Design the impeller that moves the water through a pool-cleaning robot: at least 10 m³/h along the shaft, and a useful flow backward too, since the robot steers with the reversed jet.

It sits on a vertical 8 mm motor shaft with two flats 6 mm apart. Measured down from the shaft's end, the flats run 13 mm and the motor's fixed nose, 26 mm across, begins at 14.7 mm. The end is tapped M4. A fixed ring surrounds the impeller: its bore is 72 mm from 5 mm above the shaft's end to 8.5 mm below it, then flares. The motor gives 0.22 N·m at 2,800 rpm, and 0.35 N·m at its current limit. Expect grit and chlorine. Yearly need: 50,000.

Flow along the shaft in both directions calls for an axial impeller with blades alike at both edges. There are four, 70 mm across, so 1 mm stays free to the ring. Measured along the shaft, they are 2 mm thick in the middle and thin to 0.7 mm at each edge; square to its faces, a blade is 1.8 mm thick at the hub.

Each blade rises 10.5 mm over 76°, a pitch of 50 mm. With a 36 mm hub the annulus is 28 cm², and 46.7 turns a second would move 24 m³/h without slip. That leaves room for losses of more than half; the real flow needs a test.

Four times 76° is 304°, so the blades don't overlap in plan and a two-part mould opens straight along the axis. Glass-filled PP is stiff and takes up hardly any water. The hub is hollow. Its inner boss carries the flats, and a 3 mm roof rests on the shaft's end, where an M4 screw clamps it over a wave washer, which keeps the screw tight as the plastic creeps.

CAD program (FreeCAD, mm):

```python
"""Impeller, drawn the way up it runs. z = 0 is the hub's lower edge; the shaft's end, from which the brief measures, lies at z = 14."""

import FreeCAD as App
import Part
from FreeCAD import Vector
from math import cos, radians, sin, tan

O = Vector(0, 0, 0)
Z = Vector(0, 0, 1)
RIB_DRAFT = 0.6
SHAFT_D = 8
SHAFT_FLAT = 3
IMPELLER_R = 35
IMPELLER_HUB = 36
IMPELLER_HEIGHT = 17
BLADES = 4
BLADE_SWEEP = 76
BLADE_RISE = 10.5
BLADE_FOOT = 3.5
BLADE_THICK = 2
BLADE_EDGE = 0.7


def lead_in(at, d, size=0.5):
    """The chamfer at the mouth of a bore that runs upward."""
    return Part.makeCone(d / 2 + size, d / 2 - size, 2 * size, at - Z * 0.01)


def around(solid, count, first=0):
    return [solid.rotated(O, Z, first + 360 * k / count) for k in range(count)]


def polar(r, angle):
    return Vector(r * cos(angle), r * sin(angle), 0)


def two_flats(height, by=0.0):
    """The core of the shaft's bore, widening from its end at that height down to z = 0."""
    r, flat = SHAFT_D / 2 + by, SHAFT_FLAT + by
    wider = height * tan(radians(RIB_DRAFT))
    y = -SHAFT_D
    corners = [Vector(-flat - wider, y, 0), Vector(flat + wider, y, 0), Vector(flat, y, height), Vector(-flat, y, height)]
    flats = Part.Face(Part.makePolygon(corners + corners[:1])).extrude(Vector(0, 2 * SHAFT_D, 0))
    return Part.makeCone(r + wider, r, height).common(flats)


def revolved(*profile):
    points = [Vector(x, 0, z) for x, z in profile]
    return Part.Face(Part.makePolygon(points + points[:1])).revolve(O, Z, 360)


def blade(low, high, inner, outer, overrun=0, taper=0):
    """A screw surface from the hub to the tip, between two heights above the blade's root; both faces curve in by taper toward its edges."""
    sections = []
    for k in range(7):
        angle = -overrun + k * (BLADE_SWEEP + 2 * overrun) / 6
        z, thin = BLADE_FOOT + BLADE_RISE * angle / BLADE_SWEEP, taper * (k / 3 - 1) ** 2
        bottom, top = z + low + thin, z + high - thin
        points = [Vector(inner, 0, bottom), Vector(outer, 0, bottom), Vector(outer, 0, top), Vector(inner, 0, top)]
        sections.append(Part.makePolygon(points + points[:1]).rotated(O, Z, -angle))
    return Part.makeLoft(sections, True, False, False, 8)


def blade_sector():
    """The room that a blade covers, with the leaning sides at which the mould parts."""
    half = radians(BLADE_SWEEP / 2)
    height = IMPELLER_HEIGHT + 1
    # Moving the corner along the sector's middle shifts both sides equally
    corner = polar(-1.3 / sin(half), -half) - Z
    points = [corner, corner + polar(2 * IMPELLER_R, -2 * half), corner + polar(2 * IMPELLER_R, 0)]
    lean = polar(height * tan(radians(4)) / sin(half), -half)
    return Part.Face(Part.makePolygon(points + points[:1])).extrude(lean + Z * height)


r, top = IMPELLER_HUB / 2, IMPELLER_HEIGHT
impeller = revolved((2.15, top), (r - 2, top), (r - 0.16, top - 1.5), (r, 0), (r - 2.1, 0), (r - 2.4, top - 3), (6.5, top - 3), (6.2, 2), (2.15, 2))

# The blades are lens-shaped, so that they cut the water cleanly in both senses
blades = around(blade(0, BLADE_THICK, r - 1, IMPELLER_R, taper=(BLADE_THICK - BLADE_EDGE) / 2), BLADES)
impeller = impeller.multiFuse(blades).removeSplitter()

# Under the blades the hub tapers the other way
pad = Part.makeCone(r + 0.05, r + 0.05 + top * tan(radians(RIB_DRAFT)), top)
# Half a turn keeps the cone's seam out of the pad
pad = pad.rotated(O, Z, 180)
pad = pad.common(blade(-16, BLADE_THICK / 2 + 0.3, r - 1.2, r + 1, 10)).common(blade_sector())
impeller = impeller.multiFuse(around(pad.Solids[0], BLADES)).removeSplitter()

impeller = impeller.cut(two_flats(top - 3, 0.03)).cut(lead_in(Vector(0, 0, 2), SHAFT_D + 0.3))

result = impeller
Part.show(result)
```
